- Closes the top of a mobile robot's steel frame and holds the upper edge of its plastic shells. Top face 366 above the floor.
- Origin at the base's middle. Four steel posts, 20 square, are welded under it at (±212, ±179), and so is the limit switches' upright strip, 30 x 4, at x -108 to -104, y ±15.
- A lift column of 148 x 136 moves up and down through the middle.
- Shell skin at this height: 604 x 497, corners R58, leaning inward. M4 shell screws at height 356: on the ends at y ±162, on the sides at x ±8 and ±241. Their seats lie 9.1 behind the skin.
- A cover is screwed on top: eight M4 at x ±116 and ±259, y ±192.
- Electronics below must be reachable from above with the cover off.
- It carries shells and cover, about 6 kg; no lift load.
- Yearly need: 100. Dry rooms.

It is welded to steel posts and needs twenty M4 threads, so I choose S235 plate, 4 thick: nearly six turns of thread without nuts. Laser and press brake make it without a dedicated tool.

The plate's edge lies 10.1 behind the skin, so the shells slide past it. Ten tabs fold down to the screw seats. At mid-length one 32 wide tab on each side takes both screws next to the shells' seam. Reliefs beside the tabs free their bends. The tabs are set, drilled and tapped after welding, because the frame moves as it cools and holes cut so near a bend would be pulled out of round.

The column's opening is 156 x 144, 4 clear all round. Two hatches of 138 x 320 open up the electronics fore and aft, and two side openings of 204 x 100 give access beside the column. The load is small, so the webs between them can be narrow: 38 in front of and behind the column's opening, and 14 between hatches and side openings.

The model, in build123d:

```python
"""Top frame."""

import math
from build123d import *

HALF_L, HALF_W = 330, 260            # at the belly, and at the skirt where the shells meet
SKIRT, SHELL_TOP = 40, 366
BELLY_Z, BELLY_R = 104, 1230         # bow of the end faces
CORNER_R, SIDE_LEAN = 58, 2
DRAFT = 1.1                          # the sides close in toward each end, to leave the tool
WALL = 5
BOSS_T = 4
GLUE_LINE = 0.1
BEHIND = WALL + GLUE_LINE + BOSS_T                         # from the skin, which the tool forms, to the faces of the rings glued into the shells behind their screws, and to the frame's tabs
HIGH_Z = 356
SCREW_X = 241
SEAM_SCREW_X = 8
SCREW_Y = 162
LID_SCREWS = [(sx * x, sy * 192) for sx in (-1, 1) for x in (116, 259) for sy in (-1, 1)]
PLATE_T = 4
FRAME_TOP = SHELL_TOP - PLATE_T                            # underside of the top frame
HATCH_FROM, HATCH_TO, HATCH_W = 116, 254, 320              # service openings
COLUMN_X = 148
COLUMN_Y = 136
COLUMN_ROOM = 4
DOWN = (Align.CENTER, Align.CENTER, Align.MAX)
SIDES = (-1, 1)
CORNERS = [(sx, sy) for sx in SIDES for sy in SIDES]


def tan(degrees):
    return math.tan(math.radians(degrees))


def drill(places, d, depth):
    """Holes that run from each place against its z."""
    with Locations(*places):
        Cylinder(d / 2, depth, align=DOWN, mode=Mode.SUBTRACT)


def on(z, points):
    return [Pos(x, y, z) for x, y in points]


def folded(points, t, radii):
    """The section of a bent sheet that lies to the left of the points; radii are inside ones."""
    face = [Vector(*p) for p in points]
    ways = [(b - a).normalized() for a, b in zip(face, face[1:])]
    lefts = [Vector(-w.Y, w.X) for w in (ways[0], *ways, ways[-1])]
    back = [p + (a + b) * (t / (1 + a.dot(b))) for p, a, b in zip(face, lefts, lefts[1:])]
    radii = radii if isinstance(radii, tuple) else (radii,) * (len(points) - 2)
    with BuildSketch() as section:
        Polygon(*face, *back[::-1], align=None)
        for k, r in enumerate(radii, 1):
            outer, inner = (face[k], back[k]) if ways[k - 1].cross(ways[k]).Z > 0 else (back[k], face[k])
            fillet(section.vertices().sort_by_distance(inner)[0], r)
            fillet(section.vertices().sort_by_distance(outer)[0], r + t)
    return section.sketch


def tab(plate, seat, behind, t, width, past, r=None, root=None, corner=3):
    """Folds a tab off a plate so that it lies behind a seat and reaches past its middle.
    plate: the face outside the bend, its z the way the tab goes. Without a root, reliefs free the bend."""
    r, up, normal = r or t, plate.z_dir, seat.z_dir
    out = (normal - up * normal.dot(up)).normalized()
    spot = seat.origin - normal * behind
    high, lean = (spot - plate.origin).dot(up), math.asin(normal.dot(up))
    across = Plane(spot - up * high, x_dir=out, z_dir=out.cross(up))
    heel = high * math.tan(lean)
    tangent = heel - (r + t) * math.tan((math.pi / 2 + lean) / 2)
    tip = (-past * math.sin(lean), high + past * math.cos(lean))
    section = folded([(tangent - (root or t + 1), 0), (heel, 0), tip], t, r)
    leaf = extrude(across * section, amount=width / 2, both=True, mode=Mode.PRIVATE)
    way = across.from_local_coords(tip) - spot
    ends = leaf.edges().filter_by(Axis(spot, normal)).sort_by(Axis(spot, way))[-2:]
    if not root:
        with Locations(across.location * Pos(tangent - t / 2, t / 2)):
            Box(10 * t, t + 1, width + 2 * t, align=(Align.MIN, Align.CENTER, Align.CENTER), mode=Mode.SUBTRACT)
    add(leaf.solid().fillet(corner, ends))


def level(z, way):
    return Plane((0, 0, z), z_dir=(0, 0, way))


def end_x(z, inset=0):
    return HALF_L - BELLY_R + math.sqrt((BELLY_R - inset) ** 2 - (z - BELLY_Z) ** 2)


def side_y(x, z, inset=0):
    return HALF_W - abs(x) * tan(DRAFT) - (z - SKIRT) * tan(SIDE_LEAN) - inset * math.hypot(1, tan(DRAFT), tan(SIDE_LEAN))


def side_seat(sx, sy, x, z):
    return Plane((sx * x, sy * side_y(x, z), z), z_dir=(sx * tan(DRAFT), sy, tan(SIDE_LEAN)))


def end_seat(sx, y, z):
    return Plane((sx * end_x(z), y, z), x_dir=(0, sx, 0), z_dir=(sx * (end_x(z) - HALF_L + BELLY_R), 0, z - BELLY_Z))


def plan(z, inset):
    """The base's outline at a height."""
    x = end_x(z, inset)
    y, middle = side_y(x, z, inset), side_y(0, z, inset)
    with BuildSketch() as outline:
        Polygon((x, -y), (x, y), (0, middle), (-x, y), (-x, -y), (0, -middle), align=None)
        fillet([v for v in outline.vertices() if abs(v.X) > 1], CORNER_R - inset)
    return outline.sketch


def screw_tabs(plate, seats, width=24):
    for seat in seats:
        tab(plate, seat, BEHIND, PLATE_T, width, 10)
    drill([seat.location for seat in seats], 4, BEHIND + PLATE_T + 1)


with BuildPart() as frame:
    with BuildSketch(Plane.XY.offset(FRAME_TOP)):
        add(plan(SHELL_TOP, BEHIND + 1))
        RectangleRounded(COLUMN_X + 2 * COLUMN_ROOM, COLUMN_Y + 2 * COLUMN_ROOM, 4, mode=Mode.SUBTRACT)
        with GridLocations(HATCH_FROM + HATCH_TO, 0, 2, 1):
            RectangleRounded(HATCH_TO - HATCH_FROM, HATCH_W, 10, mode=Mode.SUBTRACT)
        with GridLocations(0, 290, 1, 2):
            RectangleRounded(2 * HATCH_FROM - 28, 100, 10, mode=Mode.SUBTRACT)
    extrude(amount=PLATE_T)
    down = level(SHELL_TOP, -1)
    screw_tabs(down, [end_seat(sx, sy * SCREW_Y, HIGH_Z) for sx, sy in CORNERS])
    screw_tabs(down, [side_seat(sx, sy, SCREW_X, HIGH_Z) for sx, sy in CORNERS], 13)
    for sy in SIDES:  # one tab takes both screws at the seam
        tab(down, Plane((0, sy * side_y(2 * SEAM_SCREW_X, HIGH_Z), HIGH_Z), z_dir=(0, sy, tan(SIDE_LEAN))), BEHIND, PLATE_T, 4 * SEAM_SCREW_X, 10)
        drill([side_seat(sx, sy, SEAM_SCREW_X, HIGH_Z).location for sx in SIDES], 4, BEHIND + PLATE_T + 1)
    drill(on(SHELL_TOP, LID_SCREWS), 4, PLATE_T)

result = frame.part
```
